We need a door for the underside of a cleaning robot, through which the owner changes the battery with a screwdriver. Datum: the floor's outer face is z = 0 with z up into the robot, and x = y = 0 is the middle of the battery bay, 77 x 21 mm. The door lies flush in a recess 1.5 mm deep. The recess is 84 mm wide from y = 15.5 to -14.5, then narrows to x = ±24 at y = -20. A caster's well cuts into that edge: radius 25.65 about y = -38. Behind y = 15.5 the floor is 2.5 mm thick; it and the recess's roof, 2 mm thick, may be pierced; ahead of the bay there is room for posts 9 mm tall. The pack, 145 g, stands on the door. Its lowest cell is 18.6 mm in diameter and ends at x = 28; soft leads lie beyond, and their coupling stands on the door there, from x = 30.6. A foam pad presses it down lightly. Yearly need: 50,000.

The load is only the pack's 1.4 N and the foam's push, so stiffness and easy handling decide. I mould the door in ABS, 1.5 mm thick to fill the recess, with 0.25 mm of gap along its straight edges.

Two tongues, 10 mm wide, at x = ±20 reach 3 mm over the floor behind the back edge. They lie at z = 1.5 to 3, so each needs a window in the chassis, 10.8 mm wide and from the bay to y = 19, which leaves 1.35 mm of floor under the tongue. The owner hooks these in first and then needs only two countersunk screws, at x = ±18.5, y = -15.5, between bay and caster well. Their heads lie flush, so nothing catches on a rug.

Two ribs, 72 mm long and 2.5 mm high, stiffen the plate; they stand 0.45 mm inside the bay's long walls and so also guide the door in, while the recess, with its smaller gap, locates it. A cross rib 6 mm high, just beyond x = 28, stops the cells from sliding onto their leads.

CAD program (CadQuery, mm):

```python
"""Battery door, in the robot's frame: the floor's outer face is z = 10, and the middle of the battery bay is x = 0, y = -60.5."""

import math

import cadquery as cq

THIN = 1.5
RIB_DRAFT = 0.6
CLEAR = 2.9
SUNK_HEAD = 4.7
BELLY_Z = 10
DOOR_X, DOOR_BACK, DOOR_CORNER, DOOR_TIP, DOOR_SCREW = 42, -45, -75, (24, -80.5), (18.5, -76)
DOOR_HOOK_X, DOOR_HOOK_W, DOOR_HOOK_L = 20, 10, 3  # tongues at its back edge
DOOR_GAP = 0.25
BAY_X = 38.5
BAY_Y = -60.5
BAY_W = 21
CELL_L = 65
CELL_END = CELL_L - BAY_X + 1.5  # x of their right end; the leads and their coupling lie beyond it
CASTER_Y = -98.5
CASTER_R = 24.25


def both(*points):
    """The points, and their mirror images on the left."""
    return [(side * x, y) for x, y in points for side in (1, -1)]


def countersunk(z, depth):
    """The hole for a countersunk screw whose head is flush at z and whose shank points up."""
    mouth, bore = SUNK_HEAD / 2 + 0.1, CLEAR / 2 - 0.05
    return (
        cq.Workplane("XZ")
        .polyline([(0, z), (mouth, z), (mouth, z + 0.1), (bore, z + 0.1 + mouth - bore), (bore, z + depth), (0, z + depth)])
        .close()
        .revolve(360, (0, 0), (0, 1))
    )


half = [
    (DOOR_X - DOOR_GAP, DOOR_BACK - DOOR_GAP),
    (DOOR_X - DOOR_GAP, DOOR_CORNER + DOOR_GAP),
    (DOOR_TIP[0], DOOR_TIP[1] + DOOR_GAP),
]
door = (
    cq.Workplane("XY", origin=(0, 0, BELLY_Z))
    .polyline(half + [(-x, y) for x, y in half[::-1]])
    .close()
    .extrude(THIN)
    .edges("|Z and (>X or <X)")
    .fillet(1.5 - DOOR_GAP)
)
caster = (
    cq.Workplane("XY", origin=(0, CASTER_Y, BELLY_Z - 1))
    .circle(CASTER_R + 1.4 + DOOR_GAP / 2)
    .extrude(THIN + 2)
)
door = door.cut(caster)

# ribs that find the bay and stiffen the door
ribs = (
    cq.Workplane("XY", origin=(0, BAY_Y, BELLY_Z + THIN))
    .rarray(1, BAY_W - 2.2, 1, 2)
    .rect(2 * (BAY_X - 2.5), 1.3)
    .extrude(2.5)
)

# keeps the cells off their leads
flare = 6 * math.tan(math.radians(RIB_DRAFT))
stop = (
    cq.Workplane("XY", origin=(CELL_END + 0.9, BAY_Y, BELLY_Z + THIN))
    .rect(1.1 + 2 * flare, 12 + 2 * flare)
    .extrude(6, taper=RIB_DRAFT)
)

hooks = (
    cq.Workplane("XY", origin=(0, 0, BELLY_Z + THIN))
    .pushPoints(both((DOOR_HOOK_X, DOOR_BACK)))
    .rect(DOOR_HOOK_W, 2 * DOOR_HOOK_L)
    .extrude(THIN)
)

door = door.union(ribs).union(stop).union(hooks)

for x, y in both(DOOR_SCREW):
    door = door.cut(countersunk(BELLY_Z, THIN).translate((x, y, 0)))

result = door
```
